This part ties a transport robot's two walls together at z 296, carries its electronics and holds its skins (x forward from the axle, y from the centreline, z from the ground). The walls (y ±85 to ±95, x -266 to 155) have M5 threads at y ±90, x ±47, ±141 and -246; 430 mm bars with feet at y ±78 to ±112 stand over them and bring down 590 N of payload from y ±125. Skin magnets, 16 mm across and 4 mm thick with 4 mm pins, have outer faces at x/y/z 326/±98/260, 295/±143/358, -317/±77/358, -305/±144/260, 140/±233/320, -170/±233/320, -170/±233/358, -116/±233/358 and ±65/±226/262. Passing through are a scanner 102 wide from x 214, suspension rods with 24 mm washers at 39/±125.5, 32 mm glands at 166/±44, 28 mm grommets at 166/0 and -250/±122, and 16 mm sockets at ±20/175, ±60/175, 100/±175 and, facing sideways, -143/±196/358. Six M4 screws go down through the deck, at 201/±28, 190/±67 and 122/±185, into sheet uprights below. On top stand a controller tray with M4 screws at -160/±60 and 69/±60, a safety controller with M4 screws at -253/±56.5, and a speaker 90 mm square, which sounds down through a 78 mm opening at -60/-160 and has its M4 screws 37 mm each way from there. Yearly: 800.

Twenty magnets need steel at many angles round the edge, so I fold their seats from the deck itself. It is one 2.5 mm sheet of S355, lasered, bent and zinc-plated, with tabs up or down to each magnet's height and parallel to its skin. Most tabs are 30 mm wide. Those behind the small upper corner panels are 18 mm, and the rear one on each side serves two magnets, one above the other. Two more tabs carry the sideways sockets. Separate brackets would add screws and errors in the skins' gaps.

The payload asks little of the sheet. The bars' feet are screwed through it into the walls, but the load stands 30 mm outside them, so it bends the deck as well as squeezing it. Each bar brings 295 N × 30 mm = 8.9 N m. The walls end at x 155, so only 370 mm of each bar's 430 stand over one. If the sheet took the moment alone over that length, the stress would be 8850 / (370 × 2.5² / 6) = 23 N/mm², against a yield of 355.

The suspension rods rise through 30 mm holes, which leave 3 mm round their washers. The front is open by 6 mm each side of the scanner. Behind the scanner the gap is 2 mm: the opening begins at x 212, because one that began at x 214, level with the scanner's back, would leave no room to lower the deck over it. Two windows, 135 × 96 and 118 × 96 mm, save weight between the walls. The electronics screw into clinch nuts. The speaker's opening is cut to its full 78 mm through the root of the magnet tab at -65/-226 too, which would otherwise fill up to 6 mm of it, over the rim of the cone.

The part in CadQuery (millimetres):

```python
"""Deck. Floor of the electronics bay; the tabs round it take the skins' magnets."""

import math
import cadquery as cq

TOP, SKIRT, SIDE, SKIN = 383, 45, 236, 3
CREASE_R = 45
FRONT_SEAM = ((195, SKIRT), (227, 205), (186, TOP))  # (x, z) on the side skins' bowed ends
REAR_SEAM = ((-206, SKIRT), (-235, 192), (-190, TOP))
SERVICE_X = -143
SERVICE_Y = 196
SERVICE_Z = 358
HATCH_MAGNETS = 27
WELL_Y = 229
WAIST, BOW = 198, 950  # the ends reach furthest at this height, and are bowed to this radius
TUCK_Y, TUCK_DRAFT = 231, 1.5  # the end skins tuck under the side skins without a step
FRONT = dict(way=1, nose=347, axis=25, crease=35.5, corner=5, end=176, tuck=TUCK_Y)
REAR = dict(way=-1, nose=343, axis=10, crease=29, corner=18, end=182, tuck=TUCK_Y)
MAGNET_T = 4
PEG_HOLE = 6.5
WELL_MAGNET = (65, 262)
PLATE = 10
STEEL = 2.5
BAY_Y = 85
DECK_Z = 296
DECK_MID = DECK_Z + STEEL / 2
WALL_MID = BAY_Y + PLATE / 2
DECK_Y = 206
DECK_INSET = 19
DECK_WINDOWS = [(-165, -30, -48, 48), (-10, 108, -48, 48)]  # x0, x1, y0, y1; the controller covers them
GROMMET_HOLE = 28
DECK_GROMMETS = [(166, 0), (-250, 122), (-250, -122)]
GLAND_D = 32
SPEAKER, SPEAKER_W, SPEAKER_HOLE = (-60, -160), 90, 78
SOCKET_D = 16
SOCKET_Y, USER_X, LIGHT_X = 175, (-60, -20, 20, 60), 100  # upright in the deck, behind the side skins: the payload's sockets on the left, and each light disc's
SCANNER_W = 102
SCANNER_BACK = 214
LINER_AT = (213.5, 52.5)
LINER_DEG = 120
CASE_Y = 104
CASE_T = 43
SPRING_X = 39
SPRING_Y = CASE_Y + CASE_T / 2
ROD_WASHER = (24, 2)
TRAY_HOLES = (332, 44)
SAFETY, SAFETY_X, SAFETY_LUG = (110, 100, 22.5), -253, (16, 13, 3)  # the safety controller lies behind the tray
CLINCH_HOLE = 5.4
CLEARANCE = {4: 4.5, 5: 5.5}
UP = (0, 0, 1)
SIDES = (1, -1)  # left, right


def tan(degrees):
    return math.tan(math.radians(degrees))


def polar(radius, degrees, about=(0, 0)):
    return (about[0] + radius * math.cos(math.radians(degrees)), about[1] + radius * math.sin(math.radians(degrees)))


def seam_x(way, z):
    """How far the side skin reaches toward that end at height z."""
    arc = cq.Edge.makeThreePointArc(*[cq.Vector(*p) for p in (FRONT_SEAM if way > 0 else REAR_SEAM)])
    centre = arc.arcCenter()
    return way * centre.x + math.sqrt(arc.radius() ** 2 - (z - centre.y) ** 2)


def bow_radius(end, z):
    return end["nose"] - end["axis"] - BOW + math.sqrt(BOW**2 - (z - WAIST) ** 2)


def both(points):
    """Places on the left, then their mirror images."""
    return [(x, s * y) for s in SIDES for x, y in points]


def corners(size, margin):
    return [(a * (size[0] / 2 - margin), b * (size[1] / 2 - margin)) for a in SIDES for b in SIDES]


def end_seat(end, degrees, z):
    """Where a magnet meets the inside of an end skin; its z points outward."""
    radius, lean = bow_radius(end, z) - SKIN - 0.1, math.asin((z - WAIST) / BOW)
    x, y = polar(1, degrees)
    return cq.Plane(
        (end["way"] * (end["axis"] + radius * x), radius * y, z),
        (-end["way"] * y, x, 0),
        (end["way"] * x * math.cos(lean), y * math.cos(lean), math.sin(lean)),
    )


def side_seat(side, x, z, face=SIDE):
    return cq.Plane((x, side * (face - SKIN), z), (1, 0, 0), (0, side, 0))


FRONT_SEATS = [end_seat(FRONT, s * degrees, z) for s in SIDES for degrees, z in ((18, 260), (28, 358))]
REAR_SEATS = [end_seat(REAR, s * 14, 358) for s in SIDES]
DOOR_SEATS = [end_seat(REAR, s * 26, 260) for s in SIDES]
EDGE_SEATS, SHARED_SEATS = ([side_seat(s, x, 320) for s in SIDES] for x in (140, SERVICE_X - HATCH_MAGNETS))
WELL_SEATS = [side_seat(s, a * WELL_MAGNET[0], WELL_MAGNET[1], WELL_Y) for s in SIDES for a in SIDES]
HATCH_SEATS = [side_seat(s, SERVICE_X + a * HATCH_MAGNETS, SERVICE_Z) for s in SIDES for a in SIDES]
DECK_SEATS = FRONT_SEATS + REAR_SEATS + DOOR_SEATS + EDGE_SEATS + WELL_SEATS
SERVICE_SOCKETS = [cq.Plane((SERVICE_X, s * SERVICE_Y, SERVICE_Z), (1, 0, 0), (0, s, 0)) for s in SIDES]
USER_SOCKETS, LIGHT_SOCKETS = [(x, SOCKET_Y) for x in USER_X], both([(LIGHT_X, SOCKET_Y)])
GLANDS = both([(DECK_GROMMETS[0][0], TRAY_HOLES[1])])
LINERS = [cq.Plane((LINER_AT[0], s * LINER_AT[1], 0), (*polar(1, s * LINER_DEG), 0), (0, 0, s)) for s in SIDES]
LINER_HOLES, BRACKET_HOLES = [(u, 13) for u in (24, 160)], [(SCANNER_BACK - 13, y) for y in (28, -28)]
HEAD_SCREWS = [liner.toWorldCoords((u, v, 0)).toTuple()[:2] for liner in LINERS for u, v in LINER_HOLES] + BRACKET_HOLES
BAR_SCREWS = both([(x, WALL_MID) for x in (-141, -47, 47, 141)])
DECK_SCREWS = both([(-246, WALL_MID)])
SPEAKER_SCREWS = [(SPEAKER[0] + x, SPEAKER[1] + y) for x, y in corners((SPEAKER_W, SPEAKER_W), 8)]
SAFETY_SCREWS = both([(SAFETY_X, (SAFETY[1] + SAFETY_LUG[1]) / 2)])
TRAY_SCREWS = both([(x, 60) for x in (-160, 69)])


def bore(place, d, top, bottom):
    """A round hole from top to bottom, measured along the place's z."""
    return cq.Workplane(place).workplane(offset=bottom).circle(d / 2).extrude(top - bottom)


def deck_holes(points, d):
    """Round holes through the deck's sheet."""
    return cq.Workplane("XY", origin=(0, 0, DECK_Z - 1)).pushPoints(points).circle(d / 2).extrude(STEEL + 2)


def bent(plane, points, t, width):
    """A strip of thickness t, bent to an inside radius t along its middle line, which lies in plane."""
    a, b, c = [cq.Vector(*p) for p in points]
    first, last = (b - a).normalized(), (c - b).normalized()
    pairs = [(first, first), (first, last), (last, last)]
    mitres = [cq.Vector(-(u + v).y, (u + v).x) * (t / 2 / (1 + u.dot(v))) for u, v in pairs]
    right = [p - m for p, m in zip((a, b, c), mitres)]
    left = [p + m for p, m in zip((a, b, c), mitres)]
    body = (
        cq.Workplane(plane)
        .workplane(offset=-width / 2)
        .polyline([(p.x, p.y) for p in right + left[::-1]])
        .close()
        .extrude(width)
    )
    inside, outside = (left[1], right[1]) if first.cross(last).z > 0 else (right[1], left[1])
    for corner, radius in ((inside, t), (outside, 2 * t)):
        spot = plane.toWorldCoords((corner.x, corner.y, 0)).toTuple()
        body = body.edges(cq.selectors.NearestToPointSelector(spot)).fillet(radius)
    return body


def tab(face, level, t, width, past=13):
    """A tab, bent from a level sheet, whose outside lies in the plane face."""
    out = cq.Vector(face.zDir.x, face.zDir.y, 0)
    middle, lean = face.origin - face.zDir * (t / 2), -face.zDir.z / out.Length
    knee, tip = (level - middle.z) * lean, math.copysign(past, middle.z - level)
    section = cq.Plane((middle.x, middle.y, 0), out, out.cross(cq.Vector(*UP)))
    return bent(section, [(knee - 28, level), (knee, level), (tip * lean, middle.z + tip)], t, width)


def magnet_tab(seat, level, t, width=30):
    face = cq.Plane(seat.origin - seat.zDir * MAGNET_T, seat.xDir, seat.zDir)
    return tab(face, level, t, width)


def peg_hole(seat, t):
    return bore(seat, PEG_HOLE, 0.5 - MAGNET_T, -MAGNET_T - t - 0.5)


def window(x0, x1, y0, y1, r):
    return (
        cq.Workplane("XY")
        .box(x1 - x0, y1 - y0, 2 * STEEL)
        .edges("|Z")
        .fillet(r)
        .translate(((x0 + x1) / 2, (y0 + y1) / 2, DECK_MID))
    )


def plan(end, z, inset, back, corner_r):
    """A sheet to an end skin's outline at height z: a bow, a facet each side of it, and the two straight tucks."""
    way, radius = end["way"], bow_radius(end, z)
    centre = cq.Vector(end["axis"], 0)
    crease = cq.Vector(*polar(radius, end["crease"], (end["axis"], 0)))
    corner = cq.Vector(seam_x(way, z) + end["corner"], end["tuck"])
    along = (corner - crease).normalized()
    start = crease + cq.Vector(-along.y, along.x) * inset
    reach = (start - centre).dot(along)
    crease = start - along * (math.sqrt(reach**2 - (start - centre).Length ** 2 + (radius - inset) ** 2) + reach)
    corner = start + along * ((end["tuck"] - inset - start.y) / along.y)
    tail = cq.Vector(end["end"] - back, corner.y + (corner.x - end["end"] + back) * tan(TUCK_DRAFT))
    left = [(way * p.x, p.y) for p in (crease, corner, tail)]
    right = [(x, -y) for x, y in left]
    sheet = (
        cq.Workplane("XY", origin=(0, 0, z))
        .moveTo(*right[0])
        .threePointArc((way * (end["axis"] + radius - inset), 0), left[0])
        .lineTo(*left[1])
        .lineTo(*left[2])
        .lineTo(*right[2])
        .lineTo(*right[1])
        .close()
        .extrude(STEEL)
    )
    for spot, round_r in ((crease, CREASE_R - inset), (corner, corner_r)):
        sheet = sheet.edges("|Z").filter(lambda e: abs(e.Center().x - way * spot.x) < 0.01).fillet(round_r)
    return sheet


deck = (
    plan(FRONT, DECK_Z, DECK_INSET, 260, 8)
    .union(plan(REAR, DECK_Z, DECK_INSET, 260, 8))
    .intersect(cq.Workplane("XY").box(800, 2 * DECK_Y, 800))
    .cut(window(SCANNER_BACK - 2, 400, -SCANNER_W / 2 - 6, SCANNER_W / 2 + 6, 4))  # clears the scanner as the deck is lowered over it
)
for box in DECK_WINDOWS:
    deck = deck.cut(window(*box, 10))
deck = deck.cut(deck_holes(DECK_GROMMETS, GROMMET_HOLE))
deck = deck.cut(deck_holes(both([(SPRING_X, SPRING_Y)]), ROD_WASHER[0] + 6))

for seat in DECK_SEATS:
    deck = deck.union(magnet_tab(seat, DECK_MID, STEEL)).cut(peg_hole(seat, STEEL))
for seat in HATCH_SEATS:
    deck = deck.union(magnet_tab(seat, DECK_MID, STEEL, 18)).cut(peg_hole(seat, STEEL))

# the service sockets' tabs are freed by a slot on each side
slot_y = SERVICE_Y - STEEL / 2 - 1.2 * (STEEL + STEEL / 2) - 1
for s, place in zip(SIDES, SERVICE_SOCKETS):
    relief = cq.Workplane("XY").box(SOCKET_D + 12 + 2 * 3, 40, 2 * STEEL).translate((SERVICE_X, s * (slot_y + 20), DECK_MID))
    deck = deck.cut(relief).union(tab(place, DECK_MID, STEEL, SOCKET_D + 12, 14))
    deck = deck.cut(bore(place, SOCKET_D + 0.3, 1, -STEEL - 1))

deck = deck.cut(deck_holes(USER_SOCKETS + LIGHT_SOCKETS, SOCKET_D + 0.3))
deck = deck.cut(deck_holes(GLANDS, GLAND_D + 0.3))
deck = deck.cut(deck_holes([SPEAKER], SPEAKER_HOLE))  # after the tabs, since the root of one reaches into it
for seat in SHARED_SEATS:  # these share the hatches' tabs
    deck = deck.cut(peg_hole(seat, STEEL))
deck = deck.cut(deck_holes(BAR_SCREWS + DECK_SCREWS, CLEARANCE[5]))
deck = deck.cut(deck_holes(HEAD_SCREWS, CLEARANCE[4]))
deck = deck.cut(deck_holes(SPEAKER_SCREWS + TRAY_SCREWS + SAFETY_SCREWS, CLINCH_HOLE))

result = deck
```
